- Job: the fixed axle of a steered front wheel on a patrol robot.
- All distances run outward from the steering axis.
- An aluminium knuckle holds it: a 16 mm through bore from -13 to 13 mm, open at the inboard end.
- Two ball bearings, bore 20 mm, with a spacer between, fill 20 to 56 mm. Their inner rings stand still and must be clamped. The outer rings begin well outside 26 mm diameter.
- Beyond 56 mm the hub leaves a 34 mm opening; a cap closes it at 85 mm.
- A kerb lifts the wheel with 2.7 kN at 40 mm.
- Spray and road salt.
- 120 a year.

Bending is worst where the axle leaves the knuckle: 2.7 kN × 27 mm = 73 N m. On the 16 mm spigot that is 180 MPa, so I choose C45 and keep that section solid; the threaded hole from the inboard end stops 6 mm before it. A sharp corner between spigot and collar, right at this section, nearly trebles the stress locally, and repeated kerbs can start a crack there. So the corner has a 1 mm radius, which holds the rise to about double. It lies in a recess 1 mm deep in the collar's face, 21 mm across, so that the collar still seats on the knuckle outside it.

The spigot is 16.03 mm, a light press fit, and 0.5 mm shorter than the knuckle is wide. An M8 screw with a large washer can then pull the 26 mm collar hard against the knuckle. The collar is 7 mm long and gives the first inner ring its shoulder without touching the outer one.

The journal is 19.99 mm, so the standing rings slide on by hand. It also ends 0.5 mm short of the bearings, so the nut clamps rings and not axle. The M12 thread is 23 mm long, for a 6 mm washer and a tall locknut, and ends inside the cap. The part is turned from both ends, then zinc plated against the salt. A coat of 8 µm adds 0.016 mm to a diameter, so spigot and journal are turned that much smaller and reach the sizes above once plated. The model still has both at their plated sizes, without this allowance.

CAD program (FreeCAD, mm):

```python
"""Stub axle. z from the kingpin outward."""

import FreeCAD as App
import Part
from FreeCAD import Vector

KINGPIN_Y = 200
KNUCKLE_W = 26
STUB_TAP = 17
BEARING, BEARING_GAP = (20, 47, 14), 8  # 6204-2RS
BEARING_PACK = 2 * BEARING[2] + BEARING_GAP
FRONT_BEARING = 220
COLLAR_D = 26
CORNER_R, RECESS = 1, (19, 21)  # radius between spigot and collar; diameters of its recess in the collar's face: floor, mouth
AXLE_THREAD = 23
PITCH = {3: 0.5, 4: 0.7, 5: 0.8, 6: 1, 8: 1.25, 10: 1.5, 12: 1.75}


def half_section(*points):
    """The section of a round piece through (diameter, z) or (diameter, z, chamfer), to be revolved about z."""
    at, outline = [Vector(p[0] / 2, 0, p[1]) for p in points], []
    for k, point in enumerate(points):
        beside = (at[k - 1], at[(k + 1) % len(at)])
        outline += [at[k] + (other - at[k]).normalize() * point[2] for other in beside] if len(point) > 2 else [at[k]]
    return Part.Face(Part.makePolygon(outline + [outline[0]]))


def core_of(size):
    return round(size - PITCH[size] + 0.01, 1)


def blind_tap(shape, size, place, direction, length):
    """Tapped hole whose core runs two pitches further."""
    shape = shape.cut(Part.makeCylinder(size / 2, length, place, direction))
    return shape.cut(Part.makeCylinder(core_of(size) / 2, length + 2 * PITCH[size], place, direction))


STUB_SPIGOT = 16

face, seat = KNUCKLE_W / 2, FRONT_BEARING - KINGPIN_Y
end, spigot, journal = seat + BEARING_PACK - 0.5, STUB_SPIGOT + 0.03, BEARING[0] - 0.01
section = half_section((0, 0.5 - face), (spigot, 0.5 - face, 0.8), (spigot, face + CORNER_R), (RECESS[0], face + CORNER_R),
                       (RECESS[1], face), (COLLAR_D, face, 0.4), (COLLAR_D, seat, 0.4),
                       (journal, seat), (journal, end, 0.8), (12, end), (12, end + AXLE_THREAD, 1.2), (0, end + AXLE_THREAD))
part = section.revolve(Vector(0, 0, 0), Vector(0, 0, 1), 360)

# the radius ends level with the knuckle's face, so it clears the edge of the bore
corner = [e for e in part.Edges if isinstance(e.Curve, Part.Circle)
          and abs(e.Curve.Radius - spigot / 2) < 1e-4 and abs(e.Curve.Center.z - face - CORNER_R) < 1e-4]
part = part.makeFillet(CORNER_R, corner)
part = blind_tap(part, 8, Vector(0, 0, 0.5 - face), Vector(0, 0, 1), STUB_TAP)

result = part
Part.show(result)
```
